A drone's battery pack slides into its tail and must latch there. Design the top of the pack's ABS case; the lid is never opened again. 100,000 a year, plus spares.

Datum: the middle of the case's front edge, x toward the drone's left, y toward the tail, heights from the lid's top face. The case is 29 x 77.5 mm with 2 mm corners and 1.0 mm walls, and its rim lies at -1.0. Near the tail the rim is notched 14 mm wide and 2.5 deep. Two more notches pass the plug, 11.2 wide and 3.5 deep at x -4 in the front wall, and the charging socket, 9.5 wide and 3.7 deep at y 7.5 in the left wall. The lithium pouch cell under the lid reaches up to -3.5.

The tail's opening clears the top face by 0.3 mm. Above it the tail wall has its inner face at y 69.55. Two notches in the opening, 2 mm wide and 1.8 high, stand at x ±9; the lower edge has none. Upside down, the pack must not go in.

A charging lamp sits under x 0.6, y 7.2, and a warm charging chip under x 4.5, y 3 to 9. A hard landing pulls on the latch with about 3 N. One thumb releases it.

The lid is ABS like the case, so the two can be welded by ultrasound. A small ridge under its edge, 0.5 mm wide and 0.3 high, melts into the rim. Two tongues inside the side walls locate it sideways for the weld. Lengthwise nothing on the lid does, and if it sits more than 0.15 mm too far back, the barb no longer snaps in behind the tail wall: the welding nest must line up the front edges of lid and case within 0.1 mm.

The latch is part of the lid: a tongue 12 mm wide and 1.8 thick, freed by a slot on each side and rooted at y 57.5. The lid is thickened there too. A barb 1.1 mm high stops at y 69.4, 0.15 ahead of the tail wall. It overlaps the opening's edge by 0.8 mm. The tongue goes on to y 80, outside the tail, where three ribs of rising height give the thumb a hold. It thins toward its end and dips into the rim's notch.

Two rails, 1.0 wide and 1.5 high, run along x ±9. They pass the notches only when the pack is the right way up. Three vents lie over the chip, and a 1.6 mm hole shows the lamp.

CAD program (FreeCAD, mm):

```python
"""Battery lid. The case's front edge lies at y -17.5, and the lid's top face at z 47.9."""

import math
import FreeCAD as App
import Part
from FreeCAD import Vector

WALL = 1.1
RIB = 1.0
DRAFT = 1.0
RIB_DRAFT = 0.6
SEAM_LOW = 28.2
TAIL_SIDE = [(55.2, 15), (53.0, 51.5), (50.8, 58.6), (42.0, 64.0)]  # (y, z)
CHARGE_LAMP = (0.6, -0.3)
THIN_BOARD_T = 0.8
CHARGE_AT = (0, -10, 42.6)
DECK_Z = SEAM_LOW + 0.1
DECK_T = 1.1
PACK_W = 29
PACK_Y0 = -17.5
PACK_Y1 = 60
PACK_H = 18.5
PACK_WALL = 1.0
PACK_Z = DECK_Z + DECK_T
PACK_TOP = PACK_Z + PACK_H
KEY_X, KEY_SIZE = 9, (1.0, 1.5)  # rails on the lid: upside down, they meet the sill
PACK_VENTS, PACK_VENT, LAMP_HOLE = [(4.5, -14.2), (4.5, -11.6), (4.5, -9.0)], (4.5, 1.2), 1.6  # the vents lie over the charging chip
DIRECTOR = (0.5, 0.3)  # the weld's energy director: base, height
LATCH_W = 12
LATCH_T = 1.8
LATCH_ROOT = 40
LATCH_END = 62.5
LATCH_BARB = 1.1
THUMB_RIBS = [(57.6, 1.6), (59.8, 2.4), (62.0, 3.2)]  # y, height
PLUG_X = -4
PLUG_SIZE = (11, 6, 3.5)
USB_SIZE = (9.4, 3.6)  # opening for a USB-C socket


def slope(angle):
    return math.tan(math.radians(angle))


def centred(width, length, at=(0, 0)):
    """The bounds x0, x1, y0, y1 of an oblong around a point."""
    return at[0] - width / 2, at[0] + width / 2, at[1] - length / 2, at[1] + length / 2


def along(line, x):
    """The height of a polyline over x."""
    line = sorted(line)
    (x0, y0), (x1, y1) = next((s for s in zip(line, line[1:]) if x <= s[1][0]), line[-2:])
    return y0 + (y1 - y0) * (x - x0) / (x1 - x0)


def grown(bounds, by):
    x0, x1, y0, y1 = bounds
    return x0 - by, x1 + by, y0 - by, y1 + by


def ring(bounds, z, r=0.0):
    """The wire around an oblong at height z; r rounds its corners."""
    x0, x1, y0, y1 = bounds
    if not r:
        return Part.makePolygon([Vector(x, y, z) for x, y in ((x0, y0), (x1, y0), (x1, y1), (x0, y1), (x0, y0))])
    arcs = []
    for x, y, start in ((x0 + r, y0 + r, 180), (x1 - r, y0 + r, 270), (x1 - r, y1 - r, 0), (x0 + r, y1 - r, 90)):
        angles = [math.radians(start + turn) for turn in (0, 45, 90)]
        arcs.append([Vector(x + r * math.cos(a), y + r * math.sin(a), z) for a in angles])
    edges = []
    for arc, following in zip(arcs, arcs[1:] + arcs[:1]):
        edges.append(Part.Arc(*arc).toShape())
        edges.append(Part.LineSegment(arc[2], following[0]).toShape())
    return Part.Wire(edges)


def prism(bounds, start, stop, draft=0.0, r=0.0):
    """An oblong drawn from start to stop along z; it narrows by the draft, and r rounds its corners."""
    if not draft:
        return Part.Face(ring(bounds, start, r)).extrude(Vector(0, 0, stop - start))
    shrink = abs(stop - start) * slope(draft)
    end = ring(grown(bounds, -shrink), stop, r - shrink if r else 0.0)
    return Part.makeLoft([ring(bounds, start, r), end], True, True)


def latch_prism(outline):
    """An outline in (y, z), drawn along x over the latch's width."""
    points = [Vector(-LATCH_W / 2, y, z) for y, z in outline]
    return Part.Face(Part.makePolygon(points + points[:1])).extrude(Vector(LATCH_W, 0, 0))


PLUG_Z = CHARGE_AT[2] + THIN_BOARD_T
LID_Z = PACK_TOP - PACK_WALL


def plug_notch(y0, y1):
    return prism((PLUG_X - PLUG_SIZE[0] / 2 - 0.05, PLUG_X + PLUG_SIZE[0] / 2 + 0.05, y0, y1), PLUG_Z, PACK_TOP + 2, draft=-RIB_DRAFT)


def pack_outline(inset=0.0):
    return grown((-PACK_W / 2, PACK_W / 2, PACK_Y0, PACK_Y1), -inset)


def case_notches():
    """In the rim: for the plug, for the charging socket, and room for the latch to dip."""
    return [plug_notch(PACK_Y0 - 1, PACK_Y0 + 2),
            prism(centred(4, USB_SIZE[0], (PACK_W / 2, CHARGE_AT[1])), LID_Z - USB_SIZE[1] - 0.1, PACK_TOP, draft=-RIB_DRAFT),
            prism(centred(LATCH_W + 2, 4, (0, PACK_Y1)), LID_Z - 2.5, PACK_TOP)]


def pack_vents(z0, z1):
    return [prism(centred(*PACK_VENT, at), z0, z1, r=0.5) for at in PACK_VENTS]


CATCH_Y = along([p[::-1] for p in TAIL_SIDE], PACK_TOP + LATCH_BARB) - WALL - 0.15  # just ahead of the tail wall's inside

# as moulded; it melts into the case's rim
base, height = DIRECTOR
outer, inner = [prism(pack_outline(inset), LID_Z, LID_Z - height, draft=lean, r=2 - inset)
                for inset, lean in (((PACK_WALL - base) / 2, 30), ((PACK_WALL + base) / 2, -30))]
director = outer.cut(inner)
for notch in case_notches():
    director = director.cut(notch)

under = PACK_TOP - LATCH_T
lid = prism(pack_outline(), LID_Z, PACK_TOP, r=2)
for side in (1, -1):  # tongues that locate it for welding
    lid = lid.fuse(prism(centred(RIB, 36, (side * (PACK_W / 2 - PACK_WALL - 0.1 - RIB / 2), 16)), LID_Z, LID_Z - 1))
lid = lid.fuse(prism((PACK_WALL + 0.1 - PACK_W / 2, PACK_W / 2 - PACK_WALL - 0.1, LATCH_ROOT - 6, LATCH_ROOT + 6), LID_Z, under))  # the latch's root
lid = lid.fuse(latch_prism([(LATCH_ROOT, PACK_TOP), (LATCH_ROOT, under), (CATCH_Y, under), (LATCH_END, LID_Z), (LATCH_END, PACK_TOP)]))
lid = lid.removeSplitter()
for side in (1, -1):  # frees the latch
    x = side * (LATCH_W / 2 + 0.55)
    lid = lid.cut(prism((x - 0.55, x + 0.55, LATCH_ROOT, LATCH_END + 1), under, PACK_TOP, r=0.5))
lid = lid.fuse(latch_prism([(CATCH_Y - 4, PACK_TOP), (CATCH_Y, PACK_TOP), (CATCH_Y, PACK_TOP + LATCH_BARB), (CATCH_Y - 0.6, PACK_TOP + LATCH_BARB)]))
for y, rise in THUMB_RIBS:
    lid = lid.fuse(prism(centred(LATCH_W, WALL, (0, y)), PACK_TOP, PACK_TOP + rise, draft=DRAFT))
for x in (KEY_X, -KEY_X):
    lid = lid.fuse(prism((x - KEY_SIZE[0] / 2, x + KEY_SIZE[0] / 2, PACK_Y0 + 0.5, PACK_Y1 - 4), PACK_TOP, PACK_TOP + KEY_SIZE[1]))
for vent in pack_vents(LID_Z, PACK_TOP):
    lid = lid.cut(vent)
lid = lid.cut(Part.makeCylinder(LAMP_HOLE / 2, PACK_WALL, Vector(CHARGE_AT[0] + CHARGE_LAMP[0], CHARGE_AT[1] + CHARGE_LAMP[1], LID_Z)))
lid = lid.fuse(director)

result = lid.removeSplitter()
Part.show(result)
```
